This fixed foot carries a palletizing arm for 12 kg loads on four M16 anchors, 300 mm square, in dusty, damp halls; 300 a year. In mm from the waist axis at floor level, as (x, y, z) with x rearward, it takes two 12 floor dowels at (−150, 110, 0) and (110, −150, 0), a gear's output flange, 130 across, at z 113 (twelve M10 on 104, 8 dowel at y 22.1, central grease outlet), an M10 × 1 fitting for that grease's hose at (79.5, 0, 102), a connector box at x 212 on M6 at (y, z) (±112, 36), (±112, 106), (0, 140), stop pins of 28 at (143, 0, 127), kept by an M5 at (129, 14, 171), and 20 at (186, −36, 102), and a cable shelf on two M5 at radius 111, ±10°, z 170. Two 21 mm cable loops roll round the gear at radius 111, clamped by M5 at radius 129.5, ±35°, and run into the box; the cover turning above starts at z 175, has a 4 mm gauge slot that meets the foot's at +y when the waist is at zero, and brings 1,960 Nm of tilt from the shoulder drive and 1,960 Nm of twist from the waist drive, or up to 3.4 kNm of twist when it strikes the 28 pin.

Tilt pulls hardest on a single anchor, when the arm swings over a corner: about 1.96 kNm/(0.3 m × √2) = 4.6 kN, which a 26 mm thick foot spreads easily. Weight at the floor loads no drive, so grey iron does: it is cheap, stiff and casts well in sand.

The gear stands on a hollow pedestal inside a drum. The hollow opens downward, so the twelve screws go in from below, under a 22 mm plate. A 6 mm deep recess centres the flange. The dowel therefore sits in a radial slot and only clocks it.

Between pedestal and drum wall lies the well for the cable loops. A tunnel 206 mm wide leads from it to the box. The 28 mm pin takes the arm's blows, so it stands 46 mm deep in a boss 72 mm wide that juts from the drum wall over the tunnel. Two 11 mm drains empty the well. The underside is relieved by 6 mm, which leaves four corner pads to mill.

The model, in FreeCAD:

```python
"""Base."""

import FreeCAD as App
import Part
from FreeCAD import Vector
from math import cos, radians, sin, tan

DRAFT = 1.2
STOCK = 2.5
LEAD_IN = 0.5
PLAY = 0.04  # off the diameter of a spigot or sliding shaft
PITCH = {3: 0.5, 4: 0.7, 5: 0.8, 6: 1, 8: 1.25, 10: 1.5, 12: 1.75, 16: 2}
TAP_DRILL = {3: 2.5, 4: 3.3, 5: 4.2, 6: 5, 8: 6.8, 10: 8.5, 12: 10.2, 16: 14}
CLEARANCE = {3: 3.4, 4: 4.5, 5: 5.5, 6: 6.6, 8: 9, 10: 11}
RING_DEEP = 0.8
DRILL_POINT = 140
PORT_PITCH = 1
PORT_DEPTH = 10
OUTLET_RING = (12, 2)  # the O-ring between a carrier's grease outlet and its link: bore and cord
SLOT_TRAVEL = 1  # Where a pilot centres a piece, its dowel only clocks it, in a radial slot that is this much longer than wide
MARK_W = 4  # At a joint's zero, a gauge blade drops into a milled slot in each of its two links.
LARGE_OUT, LARGE_CARRIER, LARGE_OUT_CIRCLE, LARGE_OUT_COUNT = 132, 130, 104, 12
CARRIER_RECESS, CARRIER_DOWEL, DOWEL_SEAT = 6, (8, 14), 10  # the pilot centres a carrier 2 before its dowel enters
XY = App.Placement()
XZ = App.Placement(Vector(), App.Rotation(Vector(1, 0, 0), 90))
YZ = App.Placement(Vector(), App.Rotation(Vector(0, 1, 0), Vector(0, 0, 1), Vector(1, 0, 0), "ZXY"))
J1_MOTOR_Z = 245
J1_DRIVE = App.Placement(Vector(0, 0, J1_MOTOR_Z), App.Rotation(Vector(0, -1, 0), Vector(-1, 0, 0), Vector(0, 0, -1), "ZXY"))
FOOT, FOOT_T, FOOT_R, FOOT_PAD, FOOT_RELIEF = 350, 26, 22, 76, 6
ANCHOR_PITCH, ANCHOR_HOLE, FOOT_DOWELS = 300, 18, [(-150, 110), (110, -150)]
BASE_PARTING = 10
DRUM_R, DRUM_TOP, DRUM_WALL, WELL_FLOOR = 164.5, 173, 13, 24
PEDESTAL_R, PEDESTAL_WALL, PEDESTAL_PLATE = 79, 14, 22
PEDESTAL_Z = J1_MOTOR_Z - LARGE_OUT
TAIL_X, TAIL_HALF, TAIL_TOP, TAIL_WEB, WEB_TOP = 212, 121, 130, 20, 168
TUNNEL_HALF, TUNNEL_TOP = 103, 116
DRAINS = [(0, -134), (0, 134)]  # outside the harness's track
WELL_R, WELL_CLIP_ANGLE = 111, 35  # the track of the harness's two loops, and their clamps on the floor
SHELF_Z = 185
SHELF_SPACER, SHELF_SCREW_ANGLE = (5.3, 12, 15), 10
STOP_R = 143
STOP_SEAT_Z = 171
BEND_SHANK = (28, 44)
STOP_BOSS_X = 102
STOP_BOSS_HALF = 36
KEEPER_AT = (129, 14)
OUTER_PIN_AT, OUTER_PIN_TOP = (186, -36), 170
STOP_PIN_D, STOP_PIN_L, STOP_BOSS_D, STOP_BOSS_FLOOR = 20, 68, 42, 6  # it is set in retaining compound
BEND_PIN_FOOT, STOP_PIN_FOOT = (STOP_R, 0, STOP_SEAT_Z - BEND_SHANK[1]), (*OUTER_PIN_AT, OUTER_PIN_TOP - STOP_PIN_L)
J1_OUTLET_Z, J1_OUTLET_D, J1_OUTLET_THREAD = 102, 8, 10  # the waist's grease leaves by the pedestal, toward the tunnel
BOX_SCREWS = [(y, z) for y in (-112, 112) for z in (36, 106)]
BOX_EARTH = (0, 140)  # an earth screw of its own, through the box into the base


def polar(radius, angle):
    return radius * cos(radians(angle)), radius * sin(radians(angle))


def circle_of(diameter, count, start=0):
    return [polar(diameter / 2, start + 360 * k / count) for k in range(count)]


def corners_of(width, height, centre=(0, 0)):
    return [(centre[0] + i * width / 2, centre[1] + j * height / 2) for i, j in ((-1, -1), (1, -1), (1, 1), (-1, 1))]


def offset(plane, distance):
    """The plane, shifted along its normal."""
    return plane * App.Placement(Vector(0, 0, distance), App.Rotation())


def outline(corners):
    """A wire through corners (u, v), or (u, v, radius) where a corner is rounded."""
    points, runs = [Vector(c[0], c[1], 0) for c in corners], []
    for k, here in enumerate(points):
        a, b = (points[k - 1] - here).normalize(), (points[(k + 1) % len(points)] - here).normalize()
        radius, half = corners[k][2] if len(corners[k]) > 2 else 0, a.getAngle(b) / 2
        reach = radius / tan(half)
        runs.append((here + a * reach, here + (a + b).normalize() * (radius / sin(half) - radius), here + b * reach))
    edges = []
    for run, following in zip(runs, runs[1:] + runs[:1]):
        if (run[0] - run[2]).Length > 1e-6:
            edges.append(Part.Arc(*run).toShape())
        edges.append(Part.LineSegment(run[2], following[0]).toShape())
    return Part.Wire(edges)


def prism(plane, corners, length):
    return Part.Face(outline(corners)).extrude(Vector(0, 0, length)).transformed(plane.toMatrix())


def turned(profile, origin=(0, 0, 0)):
    """Revolves corners (radius, height) about the vertical through the origin."""
    face = Part.Face(outline(profile)).transformed(XZ.toMatrix())
    return face.revolve(Vector(), Vector(0, 0, 1), 360).translated(Vector(*origin))


def drawn(low, high, radius, start, length):
    """A rounded block between two corners, drawn with draft from the height start."""
    sections = []
    for rise in (0, length):
        d = abs(rise) * tan(radians(DRAFT))
        x0, y0, x1, y1, r = low[0] + d, low[1] + d, high[0] - d, high[1] - d, radius - d
        wire = outline([(x0, y0, r), (x1, y0, r), (x1, y1, r), (x0, y1, r)])
        sections.append(wire.translated(Vector(0, 0, start + rise)))
    return Part.makeLoft(sections, True, True)


def seat(origin, diameter, depth, above=5):
    """A bore with a lead-in, sunk down from the origin."""
    r = diameter / 2
    return turned([(0, above), (r + LEAD_IN, above), (r + LEAD_IN, 0), (r, -LEAD_IN), (r, -depth), (0, -depth)], origin)


def pilot_of(kind, d, depth, pitch):
    """Diameter and full depth of the drill that goes first."""
    if kind == "tap":
        return TAP_DRILL[d] if pitch == PITCH[d] else d - pitch, depth + 2 * pitch
    return (round(d - (0.2 if d <= 13 else 0.5), 1), depth + 1.5) if kind == "ream" else (d, depth)


def holes(kind, d, depth, plane, spots, way=1, pitch=None):
    """The tools for a set of holes in a plane; way -1 if the metal lies on the side that the plane faces."""
    (pilot, deep), r = pilot_of(kind, d, depth, pitch or PITCH.get(d)), d / 2
    point = [(pilot / 2, -deep), (0, -deep - pilot / 2 / tan(radians(DRILL_POINT / 2)))]
    if kind == "drill":
        profile = point
    elif kind == "spot":
        profile = [(r, -depth), (0, -depth)]
    else:
        profile = [(r, -depth), (pilot / 2, -depth), *point]
    tool = turned([(0, 1), (r, 1), *profile])
    turn = App.Rotation(Vector(0, 0, 1), plane.Rotation.multVec(Vector(0, 0, way)))
    return [tool.transformed(App.Placement(plane.multVec(Vector(s[0], s[1], 0)), turn).toMatrix()) for s in spots]


def slot_outline(length, width):
    """A slot along y, with this length between its centres."""
    h, r = length / 2, width / 2
    return Part.Wire([
        Part.Arc(Vector(r, h, 0), Vector(0, h + r, 0), Vector(-r, h, 0)).toShape(),
        Part.LineSegment(Vector(-r, h, 0), Vector(-r, -h, 0)).toShape(),
        Part.Arc(Vector(-r, -h, 0), Vector(0, -h - r, 0), Vector(r, -h, 0)).toShape(),
        Part.LineSegment(Vector(r, -h, 0), Vector(r, h, 0)).toShape(),
    ])


def carrier_slot():
    """For a carrier's dowel, in the face that the carrier is bolted to."""
    across, length = CARRIER_DOWEL
    width, depth = across + PLAY, length - DOWEL_SEAT + 1
    mouth = CARRIER_FACE.multVec(Vector(-LARGE_CARRIER * 0.17, 0, 0))
    slot = Part.Face(slot_outline(SLOT_TRAVEL, width)).extrude(Vector(0, 0, -depth))
    lead_in = Part.makeLoft([slot_outline(SLOT_TRAVEL, width + 2 * (LEAD_IN + rise)).translated(Vector(0, 0, rise))
                             for rise in (-LEAD_IN, LEAD_IN)], True, True)
    return slot.translated(mouth), lead_in.translated(mouth)


def zero_mark():
    start, end, depth = DRUM_R + 2, DRUM_R - 5, 6
    slot = Part.Face(slot_outline(start - end, MARK_W)).extrude(Vector(0, 0, depth + 2))
    return slot.translated(Vector(0, (start + end) / 2, DRUM_TOP - depth))


WAIST_CLIP = (21, 5)
CARRIER_FACE = offset(J1_DRIVE, LARGE_OUT)
CARRIER_SPOTS = circle_of(LARGE_OUT_CIRCLE, LARGE_OUT_COUNT, 180 / LARGE_OUT_COUNT)
PEDESTAL_SIDE = offset(YZ, PEDESTAL_R + 0.5)
SIDES, WELL_SCREW_R = (1, -1), WELL_R + WAIST_CLIP[0] / 2 + 8  # one cable loop lies on the +y side, the other on the -y side
SHELF_SCREWS, SPACER_Z = [polar(WELL_R, k * SHELF_SCREW_ANGLE) for k in SIDES], SHELF_Z - SHELF_SPACER[2]
BASE_HOLES = {
    "drain": holes("drill", 11, WELL_FLOOR - FOOT_RELIEF + 1, offset(XY, FOOT_RELIEF), DRAINS, -1),
    "anchor face": holes("spot", 34, 2, offset(XY, FOOT_T), corners_of(ANCHOR_PITCH, ANCHOR_PITCH)),
    "anchor": holes("drill", ANCHOR_HOLE, FOOT_T + 1, XY, corners_of(ANCHOR_PITCH, ANCHOR_PITCH), -1),
    "foot dowel": holes("ream", 12, FOOT_T + 2, XY, FOOT_DOWELS, -1),
    "clip": holes("tap", 5, WELL_FLOOR - FOOT_RELIEF + 2, offset(XY, FOOT_RELIEF), [polar(WELL_SCREW_R, k * WELL_CLIP_ANGLE) for k in SIDES], -1),
    "carrier screw face": holes("spot", 18, 3, offset(CARRIER_FACE, PEDESTAL_PLATE + 3), CARRIER_SPOTS),
    "carrier screw": holes("drill", CLEARANCE[10], PEDESTAL_PLATE + 4, CARRIER_FACE, CARRIER_SPOTS, -1),
    # the room for the O-ring round the grease outlet
    "J1 outlet ring": holes("spot", OUTLET_RING[0] + 2 * OUTLET_RING[1], RING_DEEP * OUTLET_RING[1], CARRIER_FACE, [(0, 0)], -1),
    "J1 outlet": holes("drill", J1_OUTLET_D + 1, PEDESTAL_Z - J1_OUTLET_Z + 5, CARRIER_FACE, [(0, 0)], -1),
    "J1 outlet thread": holes("tap", J1_OUTLET_THREAD, PORT_DEPTH, PEDESTAL_SIDE, [(0, J1_OUTLET_Z)], pitch=PORT_PITCH),
    "J1 outlet way": holes("drill", J1_OUTLET_D, PEDESTAL_R, PEDESTAL_SIDE, [(0, J1_OUTLET_Z)]),
    "inner pin": holes("spot", BEND_SHANK[0], DRUM_TOP - BEND_PIN_FOOT[2], offset(XY, DRUM_TOP), [(STOP_R, 0)]),
    "inner pin's vent": holes("drill", 8, BEND_PIN_FOOT[2] - TUNNEL_TOP + 2, offset(XY, BEND_PIN_FOOT[2]), [(STOP_R, 0)]),
    "keeper face": holes("spot", 16, DRUM_TOP - STOP_SEAT_Z, offset(XY, DRUM_TOP), [KEEPER_AT]),
    "keeper": holes("tap", 5, 12, offset(XY, STOP_SEAT_Z), [KEEPER_AT]),
    "shelf face": holes("spot", 16, DRUM_TOP - SPACER_Z, offset(XY, DRUM_TOP), SHELF_SCREWS),
    "shelf": holes("tap", 5, 13, offset(XY, SPACER_Z), SHELF_SCREWS),
    "outer pin": holes("spot", STOP_PIN_D, TAIL_TOP + 0.5 - STOP_PIN_FOOT[2], offset(XY, TAIL_TOP + 0.5), [OUTER_PIN_AT]),
    "outer pin's vent": holes("drill", 8, STOP_BOSS_FLOOR + 1, offset(XY, STOP_PIN_FOOT[2]), [OUTER_PIN_AT]),
    "box screw": holes("tap", 6, 16, offset(YZ, TAIL_X), [*BOX_SCREWS, BOX_EARTH]),
}


def base_tunnel():
    """The room from the cable well to the connector box"""
    half, top = TUNNEL_HALF, TUNNEL_TOP
    section = [(-half, WELL_FLOOR + 2, 10), (half, WELL_FLOOR + 2, 10), (half, top, 10), (-half, top, 10)]
    tunnel = prism(offset(YZ, PEDESTAL_R + 12), section, TAIL_X - PEDESTAL_R + 30)
    boss, foot = STOP_BOSS_D / 2, STOP_PIN_FOOT[2] - STOP_BOSS_FLOOR
    return tunnel.cut(turned([(0, foot), (boss - 3, foot, 3), (boss - 2, top), (0, top)], (*OUTER_PIN_AT, 0)))


def base_body():
    """The base before drilling, with stock on the pedestal."""
    slope = tan(radians(DRAFT))
    top, ceiling = PEDESTAL_Z + CARRIER_RECESS + STOCK, PEDESTAL_Z - PEDESTAL_PLATE - 2
    rim_r = DRUM_R - (DRUM_TOP - FOOT_T) * slope
    low, high = (-FOOT / 2, -FOOT / 2), (FOOT / 2, FOOT / 2)
    upper = drawn(low, high, FOOT_R, BASE_PARTING, FOOT_T - BASE_PARTING)
    upper = upper.makeFillet(2, [e for e in upper.Edges if e.CenterOfMass.z > FOOT_T - 0.01])
    base = upper.fuse(drawn(low, high, FOOT_R, BASE_PARTING, -BASE_PARTING)).removeSplitter()
    gap = FOOT / 2 - FOOT_PAD
    relief = [(-gap - STOCK - 1, -STOCK - 1), (gap + STOCK + 1, -STOCK - 1), (gap - FOOT_RELIEF, FOOT_RELIEF), (FOOT_RELIEF - gap, FOOT_RELIEF)]
    for plane in (XZ, YZ):
        base = base.cut(prism(offset(plane, -FOOT), relief, 2 * FOOT))
    drum = turned([(0, FOOT_T - 1), (DRUM_R + 6, FOOT_T - 1), (DRUM_R + 6, FOOT_T), (DRUM_R, FOOT_T, 3), (rim_r, DRUM_TOP, 1.5), (0, DRUM_TOP)])
    base = base.fuse(drum).removeSplitter()
    # the tail that carries the box, and the web beside the stop pin
    half = TAIL_HALF + 1
    rise = TAIL_TOP + 0.5 - BASE_PARTING
    lean = rise * slope
    section = [(-half, BASE_PARTING), (half, BASE_PARTING), (half - lean, TAIL_TOP - 7, 3), (half - lean - 7, TAIL_TOP + 0.5, 3),
               (TAIL_WEB + 1, TAIL_TOP + 0.5, 3), (TAIL_WEB, WEB_TOP, 3), (-TAIL_WEB, WEB_TOP, 3), (-TAIL_WEB - 1, TAIL_TOP + 0.5, 3),
               (lean + 7 - half, TAIL_TOP + 0.5, 3), (lean - half, TAIL_TOP - 7, 3)]
    base = base.fuse(prism(offset(YZ, 60), section, TAIL_X - 60)).removeSplitter()
    # the well in which the harness loops round the reducer, and the hollow pedestal
    wall_r, fall = rim_r - DRUM_WALL + 1, (DRUM_TOP - WELL_FLOOR) * slope
    land = LARGE_CARRIER / 2 - STOCK
    well = turned([(0, DRUM_TOP + 1), (wall_r, DRUM_TOP + 1), (wall_r - fall, WELL_FLOOR, 6), (PEDESTAL_R + 2.2, WELL_FLOOR, 6), (PEDESTAL_R, top, 2),
                   (land, top), (land - 0.3, PEDESTAL_Z + STOCK), (0, PEDESTAL_Z + STOCK)])
    # the 28 mm stop pin's boss, over the tunnel
    boss = drawn((STOP_BOSS_X, -STOP_BOSS_HALF), (DRUM_R, STOP_BOSS_HALF), 5, TUNNEL_TOP - 1, DRUM_TOP - TUNNEL_TOP + 3)
    base = base.cut(well.cut(boss))
    room = PEDESTAL_R - PEDESTAL_WALL
    return base.cut(turned([(0, 0), (room + 2.5, 0), (room, ceiling, 5), (0, ceiling)]))


def make_base():
    base = base_body().cut(base_tunnel())
    rim = PEDESTAL_Z + CARRIER_RECESS
    base = base.cut(Part.makeCylinder(PEDESTAL_R + 5, 6, Vector(0, 0, rim)))
    base = base.cut(seat((0, 0, rim), LARGE_CARRIER, CARRIER_RECESS))
    for tools in BASE_HOLES.values():
        for tool in tools:
            base = base.cut(tool)
    base = base.cut(seat((STOP_R, 0, DRUM_TOP), BEND_SHANK[0], 1))
    for tool in carrier_slot():
        base = base.cut(tool)
    return base.cut(zero_mark()).removeSplitter()


result = make_base()
Part.show(result)
```
